This small gear sits on the motor shaft of a child's self-built car and turns the rear axle's gear.

Distances are along the shaft, from the front of the motor's boss.
- Shaft: 2 mm steel, chamfered, ending at 9 mm.
- Mating gear: acetal, 50 teeth, module 0.5, 20 degrees, profile shift -0.3, teeth already thinned for backlash. Its teeth lie from 3.7 to 5.7 mm and drift 0.5 mm either way.
- Centres 15.0 to 15.2 mm; reduction 5:1.
- Motor torque: 2.4 mN m at most, at up to 3500 rpm, with no lubricant.
- The builder fits it by hand on a table, with no more than 100 N and no measuring, and must see at a glance that the gears meet.
- It must not rub on the boss.
- 50,000 a year.

Ten teeth give the 5:1. So few teeth would be cut thin at the root, so the profile is shifted out by 0.3, against the gear's -0.3. The root circle is then about 4.05 mm, which leaves nearly 1 mm of wall round the 2.1 mm bore.

The length is 7 mm for a gear only 2 mm wide. With the pinion flat on the table and the shaft pushed in until it touches, the two end flush. The teeth then run from 2 to 9 mm: 2 mm clear of the boss, and at least 1.7 mm past each face of the gear. Drift of 0.5 mm still leaves 1.2 mm, and the overlap is easy to see.

The bore slips over the shaft first and guides it. Three crush ribs then grip over the outer 4 mm.

Nylon runs well dry against acetal. The straight teeth and the core pin lie in one mould half, and the gate sits on the outer end, clear of the flanks.

The model, in CadQuery:

```python
"""Pinion. Its inner end, where the shaft enters, lies on z = 0, which is 2 mm from the front of the motor's boss; +z points away from the motor."""

import math
import cadquery as cq

BORE_PLAY = 0.1  # each moulded bore slips on and leads its shaft in square
RIBS, RIB_W = 3, 0.4  # narrow crush ribs in it do the gripping
PRESS = 0.09  # the circle inside the ribs is this much under the shaft, which covers the scatter of a moulding
PINION_RIB_L = 4
LEAD_IN = 0.3  # at the mouths of bores
MODULE = 0.5
PRESSURE_ANGLE = 20
PINION_TEETH = 10
SHIFT = 0.3  # the pinion's teeth are shifted out and the gear's in
PINION_L = 7  # reaches 1.7 or more past each face of the gear, for the axle's side play and the builder's eye
SHAFT_D = 2


def polar(radius, angle):
    return radius * math.cos(math.radians(angle)), radius * math.sin(math.radians(angle))


def tooth_outline(teeth, shift, backlash=0):
    """Involute teeth with rounded roots, one of them on +x."""
    pressure = math.radians(PRESSURE_ANGLE)
    pitch = MODULE * teeth / 2
    base, tip, root = pitch * math.cos(pressure), pitch + MODULE * (1 + shift), pitch - MODULE * (1.25 - shift)
    thick = MODULE * (math.pi / 2 + 2 * shift * math.tan(pressure)) - backlash

    def half_angle(radius):
        roll = math.acos(min(base / radius, 1))
        return math.degrees(thick / 2 / pitch + math.tan(pressure) - pressure - math.tan(roll) + roll)

    floor = root + MODULE / 4  # the mating tips reach no deeper
    start = max(base, floor)
    radii = [start + (tip - start) * k / 4 for k in range(5)]
    step, foot = 360 / teeth, half_angle(start)
    outline = cq.Workplane("XY").moveTo(*polar(floor, -foot))
    for at in (k * step for k in range(teeth)):
        if floor < base:
            outline = outline.lineTo(*polar(base, at - foot))
        outline = (
            outline.spline([polar(r, at - half_angle(r)) for r in radii[1:]], includeCurrent=True)
            .threePointArc(polar(tip, at), polar(tip, at + half_angle(tip)))
            .spline([polar(r, at + half_angle(r)) for r in radii[-2::-1]], includeCurrent=True)
        )
        if floor < base:
            outline = outline.lineTo(*polar(floor, at + foot))
        outline = outline.threePointArc(polar(root, at + step / 2), polar(floor, at + step - foot))
    return outline.close()


def push_fit_bore(shaft_d, depth, rib_l):
    """From its mouth on z = 0: a lead-in, a plain length, and ramps up to the ribs, which run to its far end."""
    slip, grip = (shaft_d + BORE_PLAY) / 2, (shaft_d - PRESS) / 2
    ribs = cq.Workplane("XY").polarArray(slip, 0, 360, RIBS).rect(slip, RIB_W).extrude(depth)
    core = (
        cq.Workplane("XZ")
        .polyline([(0, 0), (slip + LEAD_IN, 0), (slip, LEAD_IN), (slip, depth - rib_l - LEAD_IN), (grip, depth - rib_l), (grip, depth), (0, depth)])
        .close()
        .revolve(360, (0, 0, 0), (0, 1, 0))
    )
    return cq.Workplane("XY").circle(slip).extrude(depth).cut(ribs).union(core)


bore = push_fit_bore(SHAFT_D, PINION_L, PINION_RIB_L)
result = tooth_outline(PINION_TEETH, SHIFT).extrude(PINION_L).cut(bore)
```
